A robot's foot turns a full circle and then must be stopped, from either side. The stop is a pin that the turning lug pushes over.

Heights are from the pivot, an 8 mm spring pin lying radially in the iron base. The pin stands in a slot 22.4 mm wide, with its floor at −16 and its mouth at +37. There the slot is 42.6 mm long and should stop the pin at 15° of tilt each way. The lug, 16 mm wide, has its lower edge at +87. The turning cover above it is at +103.

At the drive's peak the lug pushes with 6.8 kN. The pin must tilt freely for years in dust and damp. One per arm, 1,500 arms a year.

The slot's ends take the blow, so the pin works as a lever over the slot's mouth: 6.8 kN × 50 mm = 340 N m. At 22 mm diameter that is about 325 MPa, which calls for an alloy steel, 42CrMo4. The pivot's share is 6.8 × 50 / 37 = 9.2 kN.

It is a plain turned bar, 110 mm long, with a 1 mm chamfer at both ends and one 9 mm cross hole drilled in a jig. An 8 mm hole would be too tight: the spring pin, up to 8.8 mm across when free, would spring out and grip it, so the stop pin would not tilt freely. In the 9 mm hole the pin sits up to 0.5 mm lower, still 1 mm clear of the slot's floor, and tilts less than 1° further. At 22 mm it has 0.4 mm of play in the slot's width and reaches the slot's ends at 15°.

The pin rises 98 mm above the pivot, or 97.5 mm when it sits low in its 9 mm hole. Upright, that overlaps the lug by at least 10.5 mm, and it still passes under the cover while tilting. Leaning about 16° against the slot's end, its straight side reaches 97 × cos 16° − 11 × sin 16° = 90.2 mm where the lug pushes, so only about 3 mm of overlap is left there. Below the pivot it is 12 mm long, so its lower corner clears the slot's floor. Paint keeps rust off. A hit at full speed has still to be tried.

CAD program (CadQuery, mm):

```python
"""Stop pin, upright along z. Heights are from the underside of the base, so the pivot is at z = 70; x points along the pivot."""

import cadquery as cq

STOP_PIN_SIZE = 22
STOP_PIVOT = 70
STOP_PIN_START, STOP_PIN_END = STOP_PIVOT - 12, 168
STOP_PIN_EDGE = 1
STOP_PIN_HOLE = 9  # free on the 8 mm spring pin, which springs out to 8.8 at most

pivot = (
    cq.Workplane("YZ", origin=(0, 0, STOP_PIVOT))
    .circle(STOP_PIN_HOLE / 2)
    .extrude(STOP_PIN_SIZE, both=True)
)

result = (
    cq.Workplane("XY", origin=(0, 0, STOP_PIN_START))
    .circle(STOP_PIN_SIZE / 2)
    .extrude(STOP_PIN_END - STOP_PIN_START)
    .faces("<Z or >Z")
    .edges()
    .chamfer(STOP_PIN_EDGE)
    .cut(pivot)
)
```
